- Compound gear behind the motor of a small servo: a wheel takes the motor's drive, and a pinion above passes it on.
- Datum: the wheel's underside is z 0, on the gear's own axis.
- Turns on a fixed, hardened 1.1 mm steel pin. A boss below ends at z −0.1. Another gear on the same pin rests on this one at z 3.5.
- Driven by a brass pinion 5.5 mm away: module 0.2, 8 teeth, 20°, shift +0.55, z −0.15 to 0.85.
- Drives a wheel 6.25 mm away: module 0.2, 49 teeth, 20°, shift −0.49, z 1.4 to 3.1.
- Room for the wheel: radius 5.0, floor at z −0.25.
- Load: 0.013 N m at stall on 6 V; about 2,900 rpm running free on 4.8 V.
- Greased, dry, up to 45 °C. 50,000 needed yearly.

Speed matters more than strength here. At stall the small pinion's teeth carry 0.013 / 0.0013 = 10 N, so unfilled acetal will do, and it slides well on the steel pin without a bush.

The centre distances settle the teeth. At module 0.2, 5.5 mm leaves 47 for the wheel, and 6.25 mm suits 13 for the pinion with a shift of +0.75. The shift also thickens the pinion's roots and leaves 0.62 mm of rim round the bore.

It is injection moulded finished, with a 1.12 mm bore for 0.02 mm of play. The wheel is 1.0 mm thick and the pinion runs up to z 3.5 to carry the gear above. The floor is only 0.25 mm below, so the three gates lie in wells 0.35 mm deep, where their stubs can't rub.

The model, in build123d:

```python
"""First gear."""

import math
from collections import namedtuple
from build123d import *

DRAFT = 0.5
LEAD_IN = 0.3
Teeth = namedtuple("Teeth", "module count shift angle foot tip")
FIRST_WHEEL = Teeth(0.2, 47, -0.55, 20, 4.48, 4.82)
FIRST_PINION = Teeth(0.2, 13, 0.75, 20, 1.25, 1.62)
BACKLASH = 0.03  # in each mesh; half of it comes off the teeth of each gear
WHEEL_GAP = 0.4
PIN_PLAY = 0.02
MIDDLE_PIN_D = 1.1
FIRST_Z, FIRST_FACE = 17.95, 1.0
SECOND_Z = FIRST_Z + FIRST_FACE + WHEEL_GAP
SECOND_FACE = 1.7
THIRD_Z = SECOND_Z + SECOND_FACE + WHEEL_GAP
RIM_T = 0.8
THRUST_HUB_R = 1.2
WHEEL_GATES = 3
WHEEL_GATE_R = 3.0
GATE_WELL_D = 1.3
GATE_WELL_DRAFT = 5
WHEEL_WELL_H = 0.35
SLOPE = math.tan(math.radians(DRAFT))
UP = (Align.CENTER, Align.CENTER, Align.MIN)
FORWARD = 90


def level(z):
    return Plane.XY.offset(z)


def polar(r, degrees):
    return (r * math.cos(math.radians(degrees)), r * math.sin(math.radians(degrees)))


def half_tooth(teeth, r):
    """Half the angle that an involute tooth takes up at radius r, in degrees."""
    involute = lambda a: math.tan(a) - a
    alpha, pitch_r = math.radians(teeth.angle), teeth.module * teeth.count / 2
    thickness = teeth.module * (math.pi / 2 + 2 * teeth.shift * math.tan(alpha)) - BACKLASH / 2
    return math.degrees(thickness / (2 * pitch_r) + involute(alpha) - involute(math.acos(min(1, pitch_r * math.cos(alpha) / r))))


def base_radius(teeth):
    return teeth.module * teeth.count / 2 * math.cos(math.radians(teeth.angle))


def root_radius(teeth):
    """The bottom of the full round that joins two flanks at their feet."""
    half_gap = math.radians(180 / teeth.count - half_tooth(teeth, teeth.foot))
    lean = half_gap + math.acos(min(1, base_radius(teeth) / teeth.foot))
    return teeth.foot * (math.cos(half_gap) - math.sin(half_gap) * (1 - math.sin(lean)) / math.cos(lean))


def gear_outline(teeth, facing, gap=False):
    """A spur gear with fully rounded roots, and with a tooth, or a gap, toward the angle facing."""
    step, foot, tip = 360 / teeth.count, teeth.foot, teeth.tip
    base = max(foot, base_radius(teeth))
    flank = [(r, half_tooth(teeth, r)) for r in (base + (tip - base) * f for f in (0, 0.06, 0.2, 0.42, 0.7, 1))]
    at_foot, at_tip = flank[0][1], flank[-1][1]
    with BuildSketch() as outline:
        with BuildLine():
            for k in range(teeth.count):
                middle = facing + step * (k + gap / 2)
                for side in (-1, 1):
                    Spline(*[polar(r, middle + side * a) for r, a in flank])
                    if base > foot:
                        Line(polar(foot, middle + side * at_foot), polar(base, middle + side * at_foot))
                Line(polar(tip, middle - at_tip), polar(tip, middle + at_tip))
                ThreePointArc(polar(foot, middle + at_foot), polar(root_radius(teeth), middle + step / 2), polar(foot, middle + step - at_foot))
        make_face()
    return outline.sketch


wheel = FIRST_WHEEL
wheel_facing = FORWARD
face = FIRST_FACE
pinion = FIRST_PINION
pinion_facing = FORWARD
length = THIRD_Z - FIRST_Z
pin_d = MIDDLE_PIN_D
dish = 0
hub = 0

rim_r, bore_r = root_radius(wheel) - RIM_T, (pin_d + PIN_PLAY) / 2
with BuildPart() as gear:
    extrude(gear_outline(wheel, wheel_facing, gap=True), face)
    with BuildSketch(level(face)):
        add(gear_outline(pinion, pinion_facing))
    extrude(amount=length - hub - face)
    if hub:
        Cylinder(THRUST_HUB_R, length, align=UP)
    if dish:
        Cone(rim_r + dish * SLOPE, rim_r, dish, align=UP, mode=Mode.SUBTRACT)
    else:
        with BuildSketch():  # wells for the gates
            with PolarLocations(WHEEL_GATE_R, WHEEL_GATES):
                Circle(GATE_WELL_D / 2)
        extrude(amount=WHEEL_WELL_H, taper=GATE_WELL_DRAFT, mode=Mode.SUBTRACT)
    Hole(bore_r)
    with Locations((0, 0, dish)):
        Cone(bore_r + LEAD_IN / 2, bore_r, LEAD_IN / 2, align=UP, mode=Mode.SUBTRACT)

result = gear.part
```
